An air cylinder that pushes a tray lies in the floor of a vacuum chamber, and this part holds it there, in line with the tray's rail. The datum is the trough floor below the cylinder's front face. The M10 x 1 nose sticks out 8 mm, its axis 6 mm above the floor, and takes a nut of 14 mm across flats that is tightened with a socket from the front, on the bench, before the foot goes into the chamber. Under the cylinder a bed, 21 mm wide and 4 deep, runs on 17 mm ahead of the face. The floor has M3 threads 7.5 mm ahead and 3 mm dowels 14 mm ahead, both 14 mm to either side; the dowels stand 4 mm proud. The trough's walls stand 18 mm to one side of the axis and 26 to the other, the tray passes 16 mm up, and its drive block comes within 19 mm of the face. Thrust is 100 N, with peaks of 125.

The thrust acts only 6 mm above the floor, so 125 N tips the foot with just 0.75 N·m. A 4 mm wall of 6061, 35 mm wide and 15 high, takes the nose in a 10.1 mm bore.

The bore's lower edge lies less than 1 mm above the floor. I therefore let the wall dip 3 mm into the bed, which leaves about 4 mm of metal under the nose. Two ears, 4 mm thick, run 18 mm forward along the sides, with the screws close to the wall and the dowels further out. The dowels, not the screw clearance, set the cylinder's direction. Between the ears 21 mm stays open for the socket. It has to be used on the bench: about 19 mm across, it reaches 3.5 mm below the floor, and in the chamber the end of the bed would stop it. Milling suits the few pieces: the nut's face and the bore are cut together, so the nut pulls square, and the holes follow in a jig.

The part in build123d (millimetres):

```python
"""Cylinder foot. Two dowels set it square to the tray's rail; a socket passes between its ears to the nose nut."""

from build123d import *

PX, NX, PY, NY, UP, DOWN = (Vector(v) for v in ((1, 0, 0), (-1, 0, 0), (0, 1, 0), (0, -1, 0), (0, 0, 1), (0, 0, -1)))
CUT = Mode.SUBTRACT
CLEARANCE = {2.5: 2.9, 3: 3.4, 4: 4.5, 5: 5.5, 6: 6.6}
LEAD_IN = 0.3
DOWEL_PLAY = 0.03
PROFILE = 30
UPRIGHT_H = 300
CHAMBER_Z = PROFILE + UPRIGHT_H
TROUGH_FLOOR = 8
BED_FLOOR = 4
BED_W = 21
CYLINDER = Vector(25, -22, CHAMBER_Z + BED_FLOOR + 10)  # its front face
CYL_NOSE = 10
FOOT_L, FOOT_W, FOOT_H, FOOT_WALL, FOOT_EAR, FOOT_SCREW = 18, 35, 15, 4, 4, (-7.5, 14)
FOOT_BELLY = [(3.5, -3), (8.5, 0, 5.5)]  # one half, under the bore
FOOT_DOWEL = 3
FOOT_DOWEL_X = -14


def block(xs, ys, zs, r=0, along=Axis.Z, mode=Mode.ADD):
    """A box between limits, its edges along one axis rounded."""
    with BuildPart() as box:
        with Locations(Vector(*(sum(v) / 2 for v in (xs, ys, zs)))):
            Box(*(abs(b - a) for a, b in (xs, ys, zs)))
        if r:
            fillet(box.edges().filter_by(along), r)
    add(box.part, mode=mode)


def boss(points, way, d, length, mode=Mode.ADD):
    with Locations(*[Plane(origin=p, z_dir=way).location for p in points]):
        Cylinder(d / 2, length, align=(Align.CENTER, Align.CENTER, Align.MIN), mode=mode)


def drill(points, way, d, depth):
    boss(points, way, d, depth, CUT)


def cone(points, way, mouth, d):
    """A 90 degree countersink from mouth down to d."""
    with Locations(*[Plane(origin=p, z_dir=way).location for p in points]):
        Cone(mouth / 2, d / 2, (mouth - d) / 2, align=(Align.CENTER, Align.CENTER, Align.MIN), mode=CUT)


def seat(points, way, d, depth):
    """A fitting bore with its lead-in."""
    drill(points, way, d, depth)
    cone(points, way, d + 2 * LEAD_IN, d - 1)


def outline(corners, r=0):
    """A flat face from (x, y) corners of radius r, or (x, y, radius) corners."""
    points = [c[:2] for c in corners]
    if sum(a[0] * b[1] - b[0] * a[1] for a, b in zip(points, points[1:] + points[:1])) < 0:
        points.reverse()
    with BuildSketch() as shape:
        Polygon(*points, align=None)
        for x, y, radius in ((*c, r)[:3] for c in corners):
            if radius:
                fillet(shape.vertices().sort_by_distance((x, y, 0))[0], radius)
    return shape.sketch


half = FOOT_BELLY + [(FOOT_W / 2, 0), (FOOT_W / 2, FOOT_H)]
with BuildPart() as p:
    extrude(Plane.YZ * outline(half + [(-c[0], *c[1:]) for c in reversed(half)]), FOOT_WALL, dir=NX)
    for s in (-1, 1):
        block((-FOOT_L, 0), (s * BED_W / 2, s * FOOT_W / 2), (0, FOOT_EAR))
    seat([(0, 0, CYLINDER.Z - CHAMBER_Z - TROUGH_FLOOR)], NX, CYL_NOSE + 0.1, FOOT_WALL)
    drill([(FOOT_SCREW[0], s * FOOT_SCREW[1], 0) for s in (-1, 1)], UP, CLEARANCE[3], FOOT_EAR)
    seat([(FOOT_DOWEL_X, s * FOOT_SCREW[1], 0) for s in (-1, 1)], UP, FOOT_DOWEL + DOWEL_PLAY, FOOT_EAR)

result = p.part
```
